Two uprights on a water tank need a bar across their front to hold two Ø28 water pipes.

Measure sideways from the left upright's axis, forward from the uprights' front face, and up from their threads. The bar gets one M8 thread in each upright, at 0 and at 765 mm.

- The fresh-water pipe is vertical, 284 mm to the left and 80 mm forward. Its clamp sits on a spacer, 68 mm wide, whose flat back is 40 mm forward. The clamp hides the spacer's front, so the spacer's central M8 thread is reached only from behind.
- The dosed-water pipe runs front to back, 155 mm to the right and 44 mm down. Its clamp is 24 mm high from the pipe's axis, has two M6 screws 52 mm apart, and must shift sideways to suit the pipe.

The fresh-water line weighs about 5 kg. A sheet begins 40 mm up. Splashes occur. We need 20 a year.

One clamp has to shift sideways, so the bar is aluminium slot profile, 40 × 40 mm: the clamp's double nut slides in the lower slot. The 40 mm also fill the space between the uprights and the spacer. The fresh-water line loads the bar with only 50 N · 0.284 m = 14 N m.

The profile is sawn to 1,180 mm and anodised against splashes. It reaches 325 mm to the left of the left upright, so that the 68 mm spacer lies on it with its full width. On the right it ends 90 mm past the other upright.

Two Ø9 holes right through take the M8 screws into the uprights. A third Ø9 hole, behind the spacer, has a Ø15 counterbore from the back, down to the slot's floor. The screw's head bears there on the profile's core, 27.75 mm from the spacer, so an M8 × 40 reaches 12 mm into the spacer.

CAD program (build123d, mm):

```python
"""Crossbar. It is built along z from its left end, with x back toward the uprights and y up; the left upright's axis is at z = 325, and the threads' height at y = 0.
The places in capitals are in the plant's coordinates: x to the right, y back, z up from the floor."""

from build123d import *

POST_XS = (330, 1095)
POST_FRONT = -27
CROSSBAR_X0, CROSSBAR_L, CROSSBAR_Z = 5, 1180, 2260
MAINS_X = 46
PROFILE = 40
UP = (0, 0, 1)
DOWN = (0, 0, -1)
RIGHT = (1, 0, 0)
FRONT = (0, -1, 0)
BACK = (0, 1, 0)
CUT = Mode.SUBTRACT


def facing(point, way, across=None):
    """A place whose z points along way, and whose x along across."""
    return Plane(point, x_dir=across or (BACK if abs(way[0]) > 0.99 else RIGHT), z_dir=way).location


def seen_from(frame, places):
    return [frame.inverse() * place for place in places]


def drill(places, d, depth, start=0):
    """Holes that run down the z of each place, from start to depth under it. A tapped hole has its thread's diameter."""
    bit = Solid.make_cylinder(d / 2, depth - start, Plane((0, 0, -depth)))
    add([place * bit for place in places], mode=CUT)


def slot_section():
    """Aluminium profile 40 x 40 with four slots I8 round its core hole."""
    slot = [(4.1, 21), (4.1, 15.5), (10, 15.5), (10, 13.5), (4.25, 7.75)]
    with BuildSketch(mode=Mode.PRIVATE) as section:
        RectangleRounded(PROFILE, PROFILE, 4)
        with PolarLocations(0, 4):
            Polygon(*slot[::-1], *((-u, v) for u, v in slot), align=None, mode=CUT)
        Circle(3.4, mode=CUT)
    return section.sketch.face()


def slot_profile(length, tapped=True):
    """From z = 0; if tapped, its core has an M8 thread at both ends. The crossbar's has none."""
    extrude(slot_section(), length, UP)
    if tapped:
        drill([Pos(0, 0, length), facing((0, 0, 0), DOWN)], 8, 26)


CROSSBAR = facing((CROSSBAR_X0, POST_FRONT - PROFILE / 2, CROSSBAR_Z), RIGHT)
CROSSBAR_BOLTS = [facing((x, POST_FRONT - PROFILE, CROSSBAR_Z), FRONT) for x in POST_XS]
SLOT_FLOOR = 27.75
SPACER_SCREW = facing((MAINS_X, POST_FRONT - PROFILE + SLOT_FLOOR, CROSSBAR_Z), BACK)

with BuildPart() as part:
    slot_profile(CROSSBAR_L, False)
    drill(seen_from(CROSSBAR, [*CROSSBAR_BOLTS, SPACER_SCREW]), 9, PROFILE)
    drill(seen_from(CROSSBAR, [SPACER_SCREW]), 15, 0, -13)

result = part.part
```
